- A desktop robot needs a simple hand that can carry or push 30 g without gripping.
- It hangs from the elbow; distances are down from the elbow's axis.
- Two ears hold it, with inner faces 36 mm apart, 12 wide. Each has two 2 mm tapping screws at 18.2, 8 apart, that enter 6 mm, and a tongue 4.4 wide, 1 high and 1.6 long at 15.4, whose two lower edges along its 1.6 mm length are bevelled by 0.6 at 45°, to 3.2 wide.
- A servo cage turns between the ears and sweeps 14.2 mm.
- The tip must reach at least 42 mm.
- The elbow's servo gives up to 0.18 N m, and the robot often falls on its hands.
- Used indoors; 100 a year.

With no grip asked for, the hand can be one solid profile with no moving part: a scoop whose fingertip turns to one side, so that a small load rests behind it when that side faces up.

The profile starts as a bar 5.6 mm thick, from 15.4 mm below the axis, which leaves 1.2 mm to the turning cage. A channel in its upper face takes the ears' tongues, and pilots of 1.6 mm take their screws. Below it the palm runs on to a rounded tip at about 50 mm. At stall the servo presses there with 0.18 N m / 50 mm = 3.6 N.

The same section runs over the full 36 mm between the ears. A window through it saves weight and leaves an outer wall of 1.8 mm.

I print it in PETG, standing on one end. The whole outline then lies within each layer, so a knock on the tip bends the layers in their own plane and doesn't pull them apart.

The part in build123d (millimetres):

```python
"""Hand."""

from build123d import *

PILOT = 1.6
FORK_W = 44
EAR_T = 4
EAR_W = 12
BAR_L = FORK_W - 2 * EAR_T
ROOT, BAR_T, BAR_R = 21, 5.6, 1.2
BAR_AT, BAR_FACE = ROOT - BAR_T / 2, ROOT - BAR_T
EAR_PITCH = 8
EAR_PILOT_DEEP = 7
EAR_SCREWS = [(BAR_AT, k * EAR_PITCH / 2) for k in (1, -1)]
CHANNEL_W, CHANNEL_DEEP = 5.6, 1.2
PALM = [(ROOT - BAR_R, 6), (35.2, 6), (41, 5.4), (46, 3.4), (50.4, 0), (48, -3.4), (43, -0.8), (35.3, -0.8), (30.8, -6), (ROOT - BAR_R, -6)]  # down from the elbow, outward
PALM_WINDOW = [(ROOT + 0.4, 4.2), (37, 4.2), (41, 3), (41, 2.2), (34.3, 1.5), (29.6, -3.4), (ROOT + 0.4, -3.4)]
FINGER_R = 1.8
BEVEL = 0.6


def channel_outline(fit=0):
    """The groove along the inner face of a fork's bar."""
    half, floor = CHANNEL_W / 2 - fit, CHANNEL_DEEP - fit
    with BuildSketch() as outline:
        Polygon((BAR_FACE, -half), (BAR_FACE + floor, floor - half), (BAR_FACE + floor, half - floor), (BAR_FACE, half), align=None)
        if fit:
            Rectangle(2 * ROOT, CHANNEL_W - CHANNEL_DEEP, mode=Mode.INTERSECT)
    return outline.sketch


def bar_outline():
    with BuildSketch() as outline:
        with Locations((BAR_AT, 0)):
            Rectangle(BAR_T, EAR_W)
        fillet(vertices().group_by(Axis.X)[0], BAR_R)
        chamfer(vertices().group_by(Axis.X)[-1], BEVEL)
        add(channel_outline(), mode=Mode.SUBTRACT)
    return outline.sketch


def ear_pilots(length=BAR_L):
    """Where the two ears' screws enter the ends of a bar."""
    return [Location((x, y, k * length / 2), (90 - 90 * k, 0, 0)) for x, y in EAR_SCREWS for k in (1, -1)]


with BuildPart() as part:
    with BuildSketch():
        Polygon(*PALM[::-1], align=None)
        fillet(vertices().sort_by(Axis.X)[-2:], FINGER_R)
        add(bar_outline())
        Polygon(*PALM_WINDOW[::-1], align=None, mode=Mode.SUBTRACT)
    extrude(amount=BAR_L / 2, both=True)
    with Locations(*ear_pilots()):
        Hole(PILOT / 2, EAR_PILOT_DEEP)

result = part.part
```
